Two separate blades fold on upright pins at a drone's rotor. The hub joins them to the motor.

Datum: centre of the motor's flat top face; x along the blades, z up.
- The motor has a 5.96 mm pilot, 5 mm high, and M3 threads at x = ±10.
- Pins: 8 mm, 17.7 mm long, at x = ±24. Their lower ends need seats 2 mm deep in the hub; a separate clamp plate on top of the hub holds the upper ends in seats of the same depth.
- Each pin has an M4 screw down its middle, which ends 7.3 mm below the face that the blade stack rests on.
- Blade eyes are 21 mm across, and the blades' necks beside them 19 mm wide. Eye and washers need exactly 13.7 mm between that face and the clamp plate.
- The blades swing about 100° each way, then need a stop.
- Each blade pulls 2.1 kN; motor torque is 4.4 N m at its peak.
- 1,200 a year, outdoors.

Fitted seats, a high pull and low mass point to 7075-T6, milled from solid and anodised.

The hub is a bar 8 mm thick with a block on its middle. The M4 screws reach 7.3 mm down, so 8 mm keeps their tips off the motor. The bar's ends are 20 mm rounds about the pins, with a waist of 18 mm and a 24 mm boss between. At the M3 holes (18 - 3.2) × 8 = 118 mm² is left. Even if the bar took a blade's whole pull, the mean stress would be 18 MPa.

The block is 13.7 mm high and sets the stack's space where the M3 screws clamp. The M4 screws thread into the hub 11 mm beyond the block's ends; there the pins, clamped between the floors of both seats, keep the same space: 17.7 - 2 - 2 = 13.7 mm. It is 26 mm long, which leaves 0.5 mm to each eye, and 15 mm wide, so that its corners stop the folded blades. A 1 mm fillet eases its root.

A 6 mm bore centres on the pilot. Two 3.2 mm holes let long M3 screws clamp plate, hub and motor together. The 8 mm pin seats have 0.3 mm lead-ins.

The part in CadQuery (millimetres):

```python
"""Propeller hub."""

import cadquery as cq

M3_HOLE = 3.2
EDGE = 0.3
PILOT_D = 6
PIVOT_R = 24
LUG_T = 12
HUB_T = 8
HUB_END = 20
HUB_WAIST = 18
HUB_BOSS = 24
CLAMP_WAIST = 15
BLOCK_L, BLOCK_W, BLOCK_ROOT = 26, CLAMP_WAIST, 1
PROP_SCREWS = 20
PIN_SEAT = 8
PIN_SINK = 2
WASHER_T = 0.25
RUBBER = (8.4, 16, 1.5)
SQUEEZE = 0.3
BLOCK_H = 2 * WASHER_T + LUG_T + RUBBER[2] - SQUEEZE

bar = (
    cq.Workplane("XY")
    .rect(2 * PIVOT_R, HUB_WAIST)
    .extrude(HUB_T)
    .pushPoints([(-PIVOT_R, 0), (PIVOT_R, 0)])
    .circle(HUB_END / 2)
    .extrude(HUB_T)
    .pushPoints([(0, 0)])
    .circle(HUB_BOSS / 2)
    .extrude(HUB_T)
    .edges("|Z")
    .filter(lambda e: abs(abs(e.Center().y) - HUB_WAIST / 2) < 0.01)
    .fillet(8)
)

block = (
    cq.Workplane("XY", origin=(0, 0, HUB_T))
    .rect(BLOCK_L, BLOCK_W)
    .extrude(BLOCK_H)
    .edges("|Z")
    .fillet(1)
)

block_foot = cq.selectors.BoxSelector(
    (-BLOCK_L / 2 - 0.1, -BLOCK_W / 2 - 0.1, HUB_T - 0.1),
    (BLOCK_L / 2 + 0.1, BLOCK_W / 2 + 0.1, HUB_T + 0.1),
    boundingbox=True,
)
hub = bar.union(block).edges(block_foot).fillet(BLOCK_ROOT)

# pilot and propeller screws
hub = (
    hub.copyWorkplane(cq.Workplane("XY", origin=(0, 0, HUB_T + BLOCK_H)))
    .pushPoints([(0, 0)])
    .hole(PILOT_D)
    .pushPoints([(-PROP_SCREWS / 2, 0), (PROP_SCREWS / 2, 0)])
    .hole(M3_HOLE)
)
hub = (
    hub.faces("<Z")
    .edges(cq.selectors.NearestToPointSelector((0, 0, 0)))
    .chamfer(EDGE)
)

# pin seats, with their lead-in
hub = (
    hub.copyWorkplane(cq.Workplane("XY", origin=(0, 0, HUB_T)))
    .pushPoints([(-PIVOT_R, 0), (PIVOT_R, 0)])
    .cboreHole(4, PIN_SEAT, PIN_SINK)
    .edges("%CIRCLE")
    .filter(
        lambda e: abs(e.radius() - PIN_SEAT / 2) < 0.01
        and abs(e.Center().z - HUB_T) < 0.01
    )
    .chamfer(EDGE)
)

result = hub
```
